Driven rotor of a small reversible gear pump that supplies a boat's hydraulic lift. It turns inside a ring rotor with seven round lobes of 3 mm radius, their centres on a 10 mm radius. The ring's axis is 0.8 mm from the shaft's.

The shaft is 7.98 mm in diameter with one flat, 3.28 mm from its axis. The pocket that holds both rotors is 4.015 mm deep. The pump runs at 3,500 rpm both ways on hydraulic oil, at up to 12 MPa, and should move about 0.28 cm³ a turn. Internal leakage costs lifting speed, so keep it low. 1,500 pumps a year, one in each.

The ring has seven lobes, so this rotor has six. Its outline is the curve that the ring's lobes trace as the two roll together, set back a further 0.01 mm for running play. That gives tips at 7.79 mm radius and valleys at 6.19 mm.

At 4 mm thick it moves π × (7.79² − 6.19²) × 4 = 281 mm³ a turn. The pocket leaves 0.015 mm end play.

The bore is 8 mm with a flat 3.3 mm from the axis: enough play to slide on, with 2.2 mm of metal left under the valleys. The flat drives it both ways without a keyway cutting into that wall.

Sintered steel forms outline and flat in one pressing; the faces are then ground. The 0.01 mm at the tips is finer than sintering holds. It needs form-ground lobes paired with their ring, and that step is still to be arranged.

The model, in CadQuery:

```python
"""Inner rotor. The trochoid that the outer rotor's lobes trace, as a chain of arcs."""

from math import cos, radians, sin, sqrt
import cadquery as cq

SHAFT_D = 8
LOBES = 7
LOBE_CIRCLE = 10
LOBE_R = 3
ECCENTRIC = 0.8
ROTOR_H = 4
TIP_PLAY = 0.01
FLAT_X = 3.3
height = ROTOR_H

points = []
for t in (radians(a) for a in range(0, 363, 3)):
    centre = cq.Vector(LOBE_CIRCLE * cos(t) + ECCENTRIC * cos(LOBES * t), LOBE_CIRCLE * sin(t) + ECCENTRIC * sin(LOBES * t))
    normal = centre + cq.Vector(cos(LOBES * t), sin(LOBES * t)) * (ECCENTRIC * (LOBES - 1))
    points.append(centre - normal.normalized() * (LOBE_R + TIP_PLAY))

rotor = cq.Workplane("XY").moveTo(points[0].x, points[0].y)
for k in range(0, len(points) - 1, 2):
    rotor = rotor.threePointArc(points[k + 1], points[k + 2])
rotor = rotor.close().extrude(height)

flat_y = sqrt((SHAFT_D / 2) ** 2 - FLAT_X**2)
bore = (
    cq.Workplane("XY")
    .moveTo(FLAT_X, flat_y)
    .threePointArc((-SHAFT_D / 2, 0), (FLAT_X, -flat_y))
    .close()
    .extrude(height)
)

result = rotor.cut(bore)
```
